Pupils measure how far their robot car has gone by counting light pulses, and this part makes the pulses. It turns with a 68 mm wheel at up to 200 rpm. One count must stand for 12 mm of travel or less.

It sits on the free end of the wheel shaft, which is 5.4 mm round with flats 3.7 mm apart for the last 8.5 mm. It is pushed on by hand, and has to stay there without a fastener.

Taking the shaft's end as datum, the light sensor's 5 mm gap is centred 1.5 mm in. Its beam crosses 10 mm from the shaft's axis. The deck's underside is 11.6 mm from the axis; above the part it has an opening 20.5 mm long and 6 mm wide, centred on the same plane. The shaft floats 0.2 mm endways. Indoor use, 60,000 a year.

The wheel rolls π × 68 = 214 mm a turn, so 18 slots would just do. I use 20, or 10.7 mm a count. Each slot is 1.3 mm wide and 2.8 mm long, centred on the beam's radius.

An outer diameter of 26 mm leaves about 1.6 mm of rim outside the slots. The disc rises 1.4 mm past the deck's underside, into the opening, with over 4 mm free at each end.

It is moulded in black ABS, which stops the light. At 3 mm thick it has 1 mm to spare on each side in the sensor, well over the shaft's float, and it gives the bore some length to sit straight.

The bore clears the shaft by 0.06 mm. Six narrow ribs, two on each flat and one on each round side, do the gripping. They crush a little, so a hand's push is enough. A chamfer on one face starts it on the shaft.

The model, in CadQuery:

```python
"""Encoder disc."""

import cadquery as cq

LEAD_IN = 0.4
SHAFT_D = 5.4
SHAFT_AF = 3.7
SOCKET_PLAY = 0.06
RIB_W = 0.3
RIB_PITCH = 2
RIB_PRESS = 0.06
DISC_D, DISC_T, DISC_SLOTS, DISC_SLOT_R, DISC_SLOT = 26, 3, 20, 10, (2.8, 1.3)


def flatted(diameter, across_flats, height):
    """A round bar with two flats toward y."""
    flats = cq.Workplane("XY").rect(2 * diameter, across_flats).extrude(height)
    return cq.Workplane("XY").circle(diameter / 2).extrude(height).intersect(flats)


def crush_ribs(height):
    """Narrow lands in the socket's wall: two on each flat and one on each round side."""
    across = cq.Workplane("XY").rect(SHAFT_D + LEAD_IN, RIB_W).extrude(height)
    return (
        cq.Workplane("XY")
        .rarray(RIB_PITCH, 1, 2, 1)
        .rect(RIB_W, SHAFT_AF + LEAD_IN)
        .extrude(height)
        .union(across)
        .cut(flatted(SHAFT_D - RIB_PRESS, SHAFT_AF - RIB_PRESS, height))
    )


disc = (
    cq.Workplane("XY")
    .circle(DISC_D / 2)
    .polarArray(DISC_SLOT_R, 0, 360, DISC_SLOTS)
    .rect(*DISC_SLOT)
    .extrude(DISC_T)
    .cut(flatted(SHAFT_D + SOCKET_PLAY, SHAFT_AF + SOCKET_PLAY, DISC_T))  # takes the TT shaft
)
bore = cq.selectors.BoxSelector(
    (-SHAFT_D, -SHAFT_D, DISC_T - 0.1), (SHAFT_D, SHAFT_D, DISC_T + 0.1), boundingbox=True
)
disc = disc.faces(">Z").edges(bore).chamfer(LEAD_IN)
disc = disc.union(crush_ribs(DISC_T - LEAD_IN))

result = disc
```
